Three of these gears share the load in the single planetary stage of a body-worn winch, which makes 4,500 a year. Each meshes with a 24-tooth sun and a 96-tooth ring, both of module 0.5 and 20° pressure angle, on a centre distance of 15 mm; the ring is 8 mm wide. It turns at up to about 2,700 rpm on a needle bearing 8 mm outside and 8 mm long, which is pressed into it, between two hardened washers of 14 x 1 mm that stand in a gap of 10.3 mm. The motor's peak of 1.0 N m at the sun is split over the three, in both directions of turning, in grease from -20 to 45 °C ambient.

The mesh fixes 36 teeth: 24 + 2 x 36 = 96, and (24 + 36) x 0.5 / 2 = 15 mm. At peak each mesh carries 1.0 / 0.006 / 3 = 56 N. On an 8 mm face that is about 37 MPa of tooth bending. The load reverses on every tooth, since sun and ring press on opposite flanks.

Stress is low, so wear decides the material. The blank is turned from 16MnCr5, hobbed and case hardened. The bore is ground after hardening, to 7.99 mm, because the thin needle cup takes its shape from the seat.

The 8 mm width matches ring and bearing, and leaves 0.3 mm of end play between the washers. About 4.4 mm of steel remains between bore and tooth roots. The tooth ends are chamfered 0.4 mm so that the gears find their mesh in assembly, and 0.05 mm is taken off the tooth thickness for backlash.

The part in CadQuery (millimetres):

```python
"""Planet gear."""

import math
import cadquery as cq

TOOTH_EDGE = 0.4
BEARING_PRESS = 0.01
MODULE = 0.5
PLANET_TEETH = 36
BACKLASH = 0.05
GEAR_W = 8
NEEDLE_BEARING = (4, 8, 8)


def sind(a):
    return math.sin(math.radians(a))


def cosd(a):
    return math.cos(math.radians(a))


def tand(a):
    return math.tan(math.radians(a))


def polar(r, a):
    return (r * cosd(a), r * sind(a))


def turned(profile):
    """A turned piece from its half section (radius, z), revolved about Z."""
    return cq.Workplane("XZ").polyline(profile).close().revolve(360, (0, 0), (0, 1))


NEEDLE_SEAT = NEEDLE_BEARING[1] - BEARING_PRESS


def gear_outline(teeth, tip, root, thicker):
    """Involute teeth of 20 degrees, one on +X; thicker is added to a tooth at the pitch circle."""
    pitch = MODULE * teeth / 2
    base = pitch * cosd(20)

    def half(r):
        roll = math.acos(min(base / r, 1))
        return 90 / teeth + math.degrees(thicker / 2 / pitch + tand(20) - math.radians(20) - math.tan(roll) + roll)

    foot = max(base, root)
    middle = (foot + tip) / 2
    outline = cq.Workplane("XY").moveTo(*polar(root, half(foot) - 360 / teeth))
    for a in (k * 360 / teeth for k in range(teeth)):
        outline = outline.lineTo(*polar(root, a - half(foot)))
        if foot > root:
            outline = outline.lineTo(*polar(foot, a - half(foot)))
        outline = (
            outline.threePointArc(polar(middle, a - half(middle)), polar(tip, a - half(tip)))
            .lineTo(*polar(tip, a + half(tip)))
            .threePointArc(polar(middle, a + half(middle)), polar(foot, a + half(foot)))
        )
        if foot > root:
            outline = outline.lineTo(*polar(root, a + half(foot)))
    return outline.close()


def spur(teeth):
    pitch = MODULE * teeth / 2
    return gear_outline(teeth, pitch + MODULE, pitch - 1.25 * MODULE, -BACKLASH)


def tooth_edge(tip, z, way):
    """The ring that a chamfer takes off the teeth's ends at z, so that they find their mesh; way points into the gear."""
    c = TOOTH_EDGE
    return turned([(tip - 2 * c, z - way * c), (tip + c, z - way * c), (tip + c, z + way * 2 * c)])


PLANET_TIP = MODULE * (PLANET_TEETH + 2) / 2

r, c = NEEDLE_SEAT / 2, 0.3
bore = turned([(0, 0), (r + c, 0), (r, c), (r, GEAR_W - c), (r + c, GEAR_W), (0, GEAR_W)])

planet = (
    spur(PLANET_TEETH)
    .extrude(GEAR_W)
    .cut(bore)
    .cut(tooth_edge(PLANET_TIP, 0, 1))
    .cut(tooth_edge(PLANET_TIP, GEAR_W, -1))
)

result = planet
```
